- The front of a cabinet filter fan: keeps splashes out, lets 450 m³/h in, and opens for changing the mat.
- Datum: middle of the front plane, y up, z inward. Cabinet wall at z 7.4.
- Pivots: 3 mm pins at y -157, z 4.1, x ±80 and ±116, each 16.8 long between cheeks.
- Tray's flange, inside the skirt: 315 wide, y -153.5 to 157.5, z 2.5 to 4.6, corners clipped by 5.5; its top edge is cut back to y 153.5 over the middle 38, as room for fingers.
- Lugs in the tray, inner faces at x ±136.9, 12 wide: rear face z 25 at y 122, and z 5.4 at y -114.2.
- Mat: 12 thick on a floor at z 31.7, in a tray 286 square, narrowed to 279 in x beyond y ±104; rim to be squeezed 10 to 20 %.
- Badge 29 x 9.5 x 1.5, two 2.7 pegs 18 apart, at y 152.5.
- Opens with 10 to 40 N by hand, then stays open by itself at 30°.
- Room: 360 square, 12 off the wall.
- UL 94 V-0; moulds with slides but no lifters. 20,000 a year.

Rain and the mould pull in opposite directions here. Overlapping louvres would shed water best but lock the tool. Fourteen louvres at a pitch of 21 rise 20.4 toward the rear, so the halves shut between them and a 0.6 line of sight remains. A 2.6 spine ties them together at mid-span.

The piece is PC-ABS V0, injection moulded, with slides for barbs, hooks and weep holes.

A collar reaches z 21.5 and presses the mat to 10.2, a squeeze of 15 %. Four weep holes of 14 x 7 in its lower wall let water out.

Hooks along the bottom edge let the cover's weight hold it open. Two catches, 10 wide and 2 thick, overlap their lugs by 1.2 with 45° ramps, so a pull frees them; the force is to be tested. Two stays carry square barbs that overlap by 2 and stop the cover at 30°.

The part in build123d (millimetres):

```python
"""Cover. The louvred front. It hangs on four pivots and tilts open; its collar pinches the mat."""

from math import cos, radians, tan
from build123d import *

SIZE = 320
CLIP = 6.5
WALL, DRAFT, ROOT_R = 2.3, 1, 0.6
SKIRT, SKIRT_WALL, PANEL_STEP = 6.5, 2, 0.4
OPENING_X, OPENING_Y, BOW_R, BAND_X = 137, 138.5, 775, 124
RIBS, RIB_SPAN, RIB_W, RIB_H, RIB_MARGIN = 56, 276, 4.6, 0.5, 1.5
LOUVRES, LOUVRE_PITCH, TOP_LOUVRE = 14, 21, 128.5
LOUVRE_RISE, LOUVRE_BACK, LOUVRE_NOSE, LOUVRE_TAIL, LOUVRE_SAG = 20.4, 18.4, 1, 3.2, 0.5
LOUVRE_EDGES = [(TOP_LOUVRE - n * LOUVRE_PITCH, 0) for n in range(LOUVRES)]
COLLAR_WALL, COLLAR_Y, COLLAR_BACK, SPINE, SPINE_PROUD = 2.6, 140, 21.5, 2.6, 1.8
WEEP_W, WEEP_L, WEEP_Z = 14, 7, 14
GRIP_Y, GRIP_W, GRIP_H, GRIP_LEAN, GRIP_PROUD = 152.5, 38, 14, 81, 1.5
BADGE_W, BADGE_H, BADGE_T, BADGE_GAP = 29, 9.5, 1.5, 0.3
PEG_D = 3
PEG_PITCH = 18
PIVOT_Y = -157
PIVOT_Z = 4.1
PIVOT_D = 3
PIVOT_PLAY = 0.3
HOOKS = (80, 116)
HOOK_W = 16
HOOK_R = 2.8
NOTCH = 38
OPEN = 30
PIVOTS = [(side * x, PIVOT_Y) for x in HOOKS for side in (1, -1)]
SKIRT_FOOT = PIVOT_Z + 0.5
ARM_X = 136.6
LUG_X = 136.9
CATCH_Y, CATCH_W, CATCH_T, CATCH_LUG, CATCH = 122, 10, 2, 25, 1.2
STAY_TOP, STAY_W, STAY_T, GUSSET, STAY_LUG, STAY, STAY_NOSE = -121, 18, 2.4, 13, 5.4, 2, 4.8
STAY_Y = STAY_TOP - STAY_W / 2
STAY_BARB = PIVOT_Z + (STAY_LUG - PIVOT_Z) / cos(radians(OPEN)) + (STAY_TOP - PIVOT_Y) * tan(radians(OPEN))
NECK_BACK = 34
FLOOR = NECK_BACK - WALL
UP = (Align.CENTER, Align.CENTER, Align.MIN)


def clipped(side, clip, z):
    """A square with clipped corners."""
    with BuildSketch(Plane.XY.offset(z)) as square:
        Rectangle(side, side)
        chamfer(square.vertices(), clip)
    return square.sketch


def bowed(x, y, z0, z1, taper):
    """A block with bowed sides, x and y from the middle at z0, that narrows by taper degrees."""
    with BuildPart() as block:
        with BuildSketch(Plane.XY.offset(z0)):
            Rectangle(SIZE, 2 * y)
        extrude(amount=z1 - z0, taper=taper)
        for side in (1, -1):
            with Locations(Pos(side * (x - BOW_R), 0, z0) * Rot(Z=90)):
                Cone(BOW_R, BOW_R - (z1 - z0) * tan(radians(taper)), z1 - z0, align=UP, mode=Mode.INTERSECT)
    return block.part


def room_over_louvres():
    """The air on the weather side of the louvres."""
    with BuildPart() as room:
        with BuildSketch(mode=Mode.PRIVATE) as cell:
            with BuildLine():
                nose, top = (LOUVRE_NOSE, PANEL_STEP), (LOUVRE_RISE, LOUVRE_BACK)
                SagittaArc(nose, top, LOUVRE_SAG)
                Polyline(top, (LOUVRE_PITCH, PANEL_STEP), (LOUVRE_PITCH, -2), (0, -2), (0, PANEL_STEP), nose)
            make_face()
        with BuildSketch(Plane.YZ):
            with Locations(*LOUVRE_EDGES):
                add(cell.sketch)
        extrude(amount=SIZE / 2, both=True)
        add(bowed(OPENING_X, OPENING_Y, -1, COLLAR_BACK, DRAFT), mode=Mode.INTERSECT)
    return room.part


def room_under_louvres():
    """The air between the louvres and the mat."""
    with BuildPart() as room:
        with BuildSketch(mode=Mode.PRIVATE) as cell:
            with BuildLine():
                drip, tail, below = (0.2, WALL), (LOUVRE_RISE - LOUVRE_TAIL, LOUVRE_BACK), LOUVRE_RISE - LOUVRE_PITCH
                SagittaArc(drip, tail, LOUVRE_SAG)
                Polyline(tail, (LOUVRE_RISE, LOUVRE_BACK), (LOUVRE_RISE, FLOOR), (below, FLOOR),
                         (below, LOUVRE_BACK), (0, PANEL_STEP), drip)
            make_face()
        with BuildSketch(Plane.YZ):
            with Locations(*LOUVRE_EDGES):
                add(cell.sketch)
        extrude(amount=SIZE / 2, both=True)
        inside = bowed(OPENING_X + 0.6, COLLAR_Y - WALL, 0, COLLAR_BACK + 2, DRAFT)
        add(Pos(Z=COLLAR_BACK + 1) * Rot(Y=180) * inside, mode=Mode.INTERSECT)
        with BuildSketch():  # a spine ties the louvres together and holds the mat's middle
            Rectangle(SPINE, SIZE)
        extrude(amount=COLLAR_BACK + 1, taper=DRAFT / 2, mode=Mode.SUBTRACT)
    return room.part


def cover_arm(y, width, thick, end, barb, gusset=0, slant=0):
    """A springy arm on a thicker foot, with the barb's outline (x, z) on its outer face"""
    top, low = y + width / 2, y - width / 2
    with BuildPart() as arm:
        with BuildSketch(Plane.XZ.offset(-top)):
            Polygon((ARM_X - thick - 0.4, -SKIRT), (ARM_X, -SKIRT), *barb, (ARM_X, end), (ARM_X - thick, end), align=None)
        extrude(amount=2 * width, dir=(0, 1, tan(radians(slant))), both=True)
        with BuildSketch(Plane.YZ):
            Polygon((low - 0.3, WALL), (top + gusset + 0.3, WALL), (top, end - 4), (top, end), (low, end), align=None)
        extrude(amount=SIZE / 2, mode=Mode.INTERSECT)
        with BuildSketch(Plane((ARM_X, y, WALL))):
            Rectangle(2 * (barb[-1][0] - ARM_X) + 0.2, width + 0.4)
        extrude(amount=SKIRT - WALL, taper=DRAFT)
    return arm.part


with BuildPart() as band:
    with BuildSketch(Plane.YZ.offset(BAND_X + 0.2)):
        with BuildLine():
            arc = SagittaArc((-RIB_W / 2, 0), (RIB_W / 2, 0), -RIB_H)
            Line(arc @ 1, arc @ 0)
        make_face()
    rib = extrude(amount=SIZE / 2 - BAND_X - 0.8, dir=(1, 0, 0), mode=Mode.PRIVATE)
    with GridLocations(0, RIB_SPAN / RIBS, 1, RIBS):
        add(rib)
    add(bowed(OPENING_X + RIB_MARGIN, SIZE / 2, -1, 1, DRAFT), mode=Mode.SUBTRACT)
with BuildPart() as fittings:
    with BuildSketch(*[Plane.YZ.offset(x) for x in HOOKS]):  # hooks; the tray's flange, just above them, keeps them on up to 65 degrees
        with Locations((PIVOT_Y, PIVOT_Z)):
            Circle(HOOK_R)
            Rectangle(HOOK_R, HOOK_R, align=(Align.MIN, Align.MAX))
        with Locations((PIVOT_Y - PIVOT_PLAY / 2, PIVOT_Z)):
            Circle((PIVOT_D + PIVOT_PLAY) / 2, mode=Mode.SUBTRACT)
            Rectangle(HOOK_R, PIVOT_D + PIVOT_PLAY, align=(Align.MAX, Align.CENTER), mode=Mode.SUBTRACT)
        with Locations((PIVOT_Y - PIVOT_D / 2, PIVOT_Z)):
            Rectangle(HOOK_R, 2 * HOOK_R, align=(Align.MAX, Align.CENTER), mode=Mode.SUBTRACT)
    extrude(amount=HOOK_W / 2, both=True)
    ramp = [(ARM_X, CATCH_LUG + ARM_X - LUG_X), (LUG_X + CATCH, CATCH_LUG + CATCH)]
    add(cover_arm(CATCH_Y, CATCH_W, CATCH_T, CATCH_LUG + 5, ramp))  # a pull on the grip bends the catch past its lug
    barb = [(ARM_X, STAY_BARB), (LUG_X + STAY, STAY_BARB), (LUG_X + STAY, STAY_BARB + 0.5)]
    add(cover_arm(STAY_Y, STAY_W, STAY_T, STAY_BARB + STAY_NOSE, barb, GUSSET, OPEN))  # a square stop; pressed in, it frees the cover
with BuildPart() as cover:
    extrude(clipped(SIZE, CLIP, SKIRT), -SKIRT, taper=DRAFT)
    extrude(clipped(SIZE - 2 * SKIRT_WALL, CLIP - 1, SKIRT), WALL - SKIRT, taper=DRAFT, mode=Mode.SUBTRACT)
    fillet(cover.edges().group_by(Axis.Z)[1], ROOT_R)
    Box(2 * BAND_X, SIZE, PANEL_STEP, align=UP, mode=Mode.SUBTRACT)  # the side bands stand proud of the middle
    with PolarLocations(0, 2):
        add(band.part)
    add(bowed(OPENING_X + COLLAR_WALL, COLLAR_Y, WALL, COLLAR_BACK, DRAFT / 2))
    add(room_over_louvres(), mode=Mode.SUBTRACT)
    add(room_under_louvres(), mode=Mode.SUBTRACT)
    with Locations(*[(x, -COLLAR_Y, WEEP_Z) for x, _ in PIVOTS]):  # weep holes behind the lowest louvre
        Box(WEEP_W, 2 * COLLAR_WALL, WEEP_L, mode=Mode.SUBTRACT)
    with BuildSketch(Plane.XY.offset(COLLAR_BACK)):  # the spine's back
        Rectangle(SPINE - 0.4, 2 * OPENING_Y)
    extrude(amount=SPINE_PROUD, taper=DRAFT)
    with BuildSketch(Plane.XY.offset(PANEL_STEP)):  # grip, with the badge's pocket
        with Locations((0, GRIP_Y)):
            Trapezoid(GRIP_W, GRIP_H, GRIP_LEAN)
    extrude(amount=-PANEL_STEP - GRIP_PROUD, taper=25)
    with Locations((0, GRIP_Y, -GRIP_PROUD)):
        Box(BADGE_W + 2 * BADGE_GAP, BADGE_H + 2 * BADGE_GAP, BADGE_T, align=UP, mode=Mode.SUBTRACT)
        with GridLocations(PEG_PITCH, 0, 2, 1):
            Hole(PEG_D / 2, SKIRT)
    with Locations((0, -SIZE / 2, SKIRT_FOOT)):  # the skirt's foot clears the cabinet as it tilts
        Box(SIZE, 2 * HOOK_R, SKIRT, align=UP, mode=Mode.SUBTRACT)
    with Locations((0, SIZE / 2, WALL), *[(x, -SIZE / 2, WALL) for x, _ in PIVOTS]):  # finger notch and drains
        Box(NOTCH, 2 * SKIRT_WALL + 0.6, SKIRT, align=UP, mode=Mode.SUBTRACT)
    add(fittings.part)
    mirror(fittings.part, Plane.YZ)

result = cover.part
```
